Design the socket that takes a tow bar or an accessory on an off-road carrier. The bar is 50.8 mm square and is held by a 5/8 inch (15.9 mm) cross pin. Some sockets are welded through a 60.2 mm square cut-out, corner radius 8 mm, in a 4 mm steel band; they stand 80 mm out of its face and may reach about 40 mm behind it, where a 3 mm cap, a separate piece, is welded on and closes them toward the vehicle's inside. Others are welded end-on to a 4 mm bracket. The vehicle can pull 14.5 kN through the pin. Mud, water and road salt reach every surface. The yearly need is 200.

Square tube of 60 x 60 x 4 mm in S355 fits the cut-out and leaves 52 mm inside, 1.2 mm of play on the bar. It welds readily and needs only a saw cut and a drilled hole, provided that it is ordered with the weld seam inside removed: a bead left standing there can use up the 1.2 mm and keep the bar out. After welding it is painted, inside too, against the salt.

Each piece is 120 mm long: 80 mm outside the band's face and 40 mm behind it. The same length suits the bracket, so one piece serves both places.

The pin hole is 16.5 mm across, through both side walls, 30 mm from the outer end. At 14.5 kN the pin presses on two walls with 14,500 / (2 x 4 x 15.9) = 114 MPa. The 21.7 mm of wall between hole and end shears at about 42 MPa. Both are well below the steel's yield of 355 MPa.

CAD program (build123d, mm):

```python
"""Receiver. z runs outward from its inner end, which lies 40 behind the band's face, or on the bracket."""

from build123d import *

TUBE_WALL = 3
RECEIVER = 60
RECEIVER_WALL = 4
RECEIVER_L = 120
HITCH_PIN, HITCH_PIN_IN = 16.5, 30  # for the 5/8 inch hitch pin


def box_tube(w, h, wall=TUBE_WALL):
    with BuildSketch(mode=Mode.PRIVATE) as section:
        RectangleRounded(w, h, 2 * wall)
        RectangleRounded(w - 2 * wall, h - 2 * wall, wall, mode=Mode.SUBTRACT)
    return section.sketch


with BuildPart() as tube:
    extrude(box_tube(RECEIVER, RECEIVER, RECEIVER_WALL), RECEIVER_L)
    with Locations(Plane.YZ * Pos(0, RECEIVER_L - HITCH_PIN_IN)):
        Hole(HITCH_PIN / 2)

result = tube.part
```
